Two upright plates, 126 mm apart inside, carry the pin from which an earth auger hangs. They need a tie at their front that also stops the auger when it is swung up for travel. Datum is that pin's axis. The plates' front edge is upright, 168 mm ahead, from 19 to 92 mm above the pin. From there their top edge runs back and up at 9° for about 200 mm. The auger's round housing, 130 mm across, swings forward and up about the pin and should come to rest about 15° short of level. At rest it presses with about 2 kN. While boring, 1,150 N m about the vertical tries to push one plate forward and the other back. Dirt and stones; 300 a year.

The plates must not shift against each other, and a single flat tie would leave them free to lean about it. An angle along the front and top edges holds them in two planes. One bend in 6 mm S355 makes it, with an inside radius of twice the thickness, and it is 126 mm wide to fit the gap.

The upper leg runs 150 mm back from the corner. The front leg comes down to 27 mm above the pin, and its lower end is the stop. The housing meets that edge from below, so most of the force runs up through the leg in its own plane. As a beam across the gap, some 60 mm deep, it sees only about 17 MPa from that. But the housing rests 15° off level, so about 0.5 kN also pushes the leg forward. Even if only its lowest 30 mm took this, it would add some 90 MPa, and S355 yields at 355 MPa.

Both legs are set 6 mm inside the plates' edges, which leaves a ledge for a fillet weld outside. The housing touches the edge at one spot, and the paint will wear there.

The model, in CadQuery:

```python
"""Cradle bridge. Joins the two plates; the auger's housing rests against its lower end for travel.
x runs forward and z up; the axis of the auger's pin lies along y at x = 279, z = 43."""

import math
import cadquery as cq

BRIDGE_T = 6
CRADLE_GAP, CRADLE_TOP, CRADLE_END, CRADLE_TOE = 126, (240, 168), (447, 135), (406, 62)


def polar(length, degrees, start=(0, 0)):
    return start[0] + length * math.cos(math.radians(degrees)), start[1] + length * math.sin(math.radians(degrees))


def slope(a, b):
    return math.degrees(math.atan2(b[1] - a[1], b[0] - a[0]))


def beside(line, by):
    """The line through these corners, moved to its left."""
    headings = [slope(a, b) for a, b in zip(line, line[1:])]
    moved = []
    for node, before, after in zip(line, headings[:1] + headings, headings + headings[-1:]):
        turn = (after - before + 180) % 360 - 180
        moved.append(polar(by / math.cos(math.radians(turn / 2)), before + turn / 2 + 90, node))
    return moved


back = polar(150, slope(CRADLE_END, CRADLE_TOP), CRADLE_END)
line = [(CRADLE_END[0], CRADLE_TOE[1] + 8), CRADLE_END, back]
outer, inner = beside(line, 6), beside(line, 6 + BRIDGE_T)

bridge = cq.Workplane("XZ").polyline(outer + inner[::-1]).close().extrude(CRADLE_GAP / 2, both=True)

# the bend's radii are concentric
for (x, z), radius in ((outer[1], 24 - 6), (inner[1], 24 - 6 - BRIDGE_T)):
    bridge = bridge.edges("|Y").edges(cq.selectors.NearestToPointSelector((x, 0, z))).fillet(radius)

result = bridge
```
